On the blade side of a pipe cutter's gearbox, two bearing bores need one common cover. 200 a year.

Datum: the spindle's centre on the machined face, x forward, z up. The spindle's bore is 62 mm. The cross shaft's bore is 47 mm, at (0, 60). The face follows both bores, with radii of about 42 and 37 mm. A clamp stud with a 22 mm collar stands on the housing at (-31, 89).

The cover carries a steel tube round the spindle. The tube has a 58 mm seat for a press fit, and behind it a 62 mm shoulder that enters the bore. The spindle's bearing pushes outwards on that shoulder with up to about 8 kN at a stall. The cover also holds the cross shaft's outer bearing ring through a shim; that shaft pushes outwards with 1.4 kN, and twice that at a stall.

A 0.5 mm gasket lies underneath. A side plate passes 10 mm off the face. Oil inside, chips and water outside.

Both bores lie in one plane, so a flat plate covers them. I cut it by laser from 8 mm ground S355. Milling the outline from a block would take longer and save no steel.

The outline is two arcs, of 42.5 and 35 mm radius, joined by tangents. A notch of 12 mm radius leaves 1 mm round the stud's collar.

The 58 mm hole is bored after cutting, because a laser edge is too rough for a press fit, and it has a 0.5 mm lead-in. The tube's 62 mm shoulder cannot pull through it.

Seven M5 screws follow the outline, four round the spindle and three round the cross shaft, so the gasket is squeezed near both bores and a stall's 8 and 2.8 kN are shared. Their heads are sunk 5 mm. With the gasket the cover stands 8.5 mm off the face, 1.5 mm short of the side plate. It is blackened.

CAD program (build123d, mm):

```python
"""Gear cover. The origin is the spindle's centre on the cover's underside, a gasket off the housing's face. X is forward, Y up and Z outwards.
CLAMP and SPINDLE_X count from the drive axle, 115 mm in front of the spindle."""

from math import acos, atan2, cos, degrees, hypot, radians, sin
from build123d import *

def polar(radius, angle, about=(0, 0)):
    return about[0] + radius * cos(radians(angle)), about[1] + radius * sin(radians(angle))


LEAD_IN = 0.5
CLEAR = {5: 5.5, 6: 6.6, 8: 9, 12: 12.5}
HEAD_ROOM = {5: (9.5, 5), 6: (12, 6.5)}  # counterbores: diameter, depth
CLAMP = (-146, 89)
SPINDLE_X = -115
MOTOR_Z = 60
GEAR_COVER_SCREWS = [polar(36.5, a) for a in (35, 145, 235, 305)] + [polar(29, a, (0, MOTOR_Z)) for a in (10, 90, 170)]  # about the spindle
COVER_T = 8
GEAR_COVER_R = (42.5, 35)
NOSE_D = 58
STUD_COLLAR = 22


def face_of(edges):
    face = Face(Wire(edges))
    return face if face.normal_at().Z > 0 else -face


def link(a, radius_a, b, radius_b):
    """Two circles and the tangents between them."""
    way = degrees(atan2(b[1] - a[1], b[0] - a[0]))
    side = degrees(acos((radius_a - radius_b) / hypot(b[0] - a[0], b[1] - a[1])))
    back, front = [polar(radius_a, way + t, a) for t in (side, 180, -side)], [polar(radius_b, way + t, b) for t in (-side, 0, side)]
    return face_of([Edge.make_three_point_arc(*back), Edge.make_line(back[2], front[0]), Edge.make_three_point_arc(*front), Edge.make_line(front[2], back[0])])


def rod(place, d, length):
    return place * Solid.make_cylinder(d / 2, length)


def lead_in(place, d, size=LEAD_IN):
    """The chamfer at the mouth of a bore that runs along the place's Z."""
    return place * Pos(0, 0, -0.2) * Solid.make_cone(d / 2 + size + 0.2, d / 2 - 0.2, size + 0.4)


def counterbores(points, top, d):
    return [hole for p in points for hole in (rod(Pos(*p, -1), CLEAR[d], top + 1), rod(Pos(*p, top - HEAD_ROOM[d][1]), *HEAD_ROOM[d]))]


def disc(d, at=(0, 0)):
    return Pos(*at) * Face(Wire.make_circle(d / 2))


def gear_cover_blank():
    """Notched for the clamp stud."""
    return (link((0, 0), GEAR_COVER_R[0], (0, MOTOR_Z), GEAR_COVER_R[1]) - disc(STUD_COLLAR + 2, (CLAMP[0] - SPINDLE_X, CLAMP[1]))).face()


with BuildPart() as part:
    extrude(gear_cover_blank(), COVER_T)
    Hole(NOSE_D / 2)
    add(counterbores(GEAR_COVER_SCREWS, COVER_T, 5), mode=Mode.SUBTRACT)
    add(lead_in(Pos(), NOSE_D), mode=Mode.SUBTRACT)

result = part.part
```
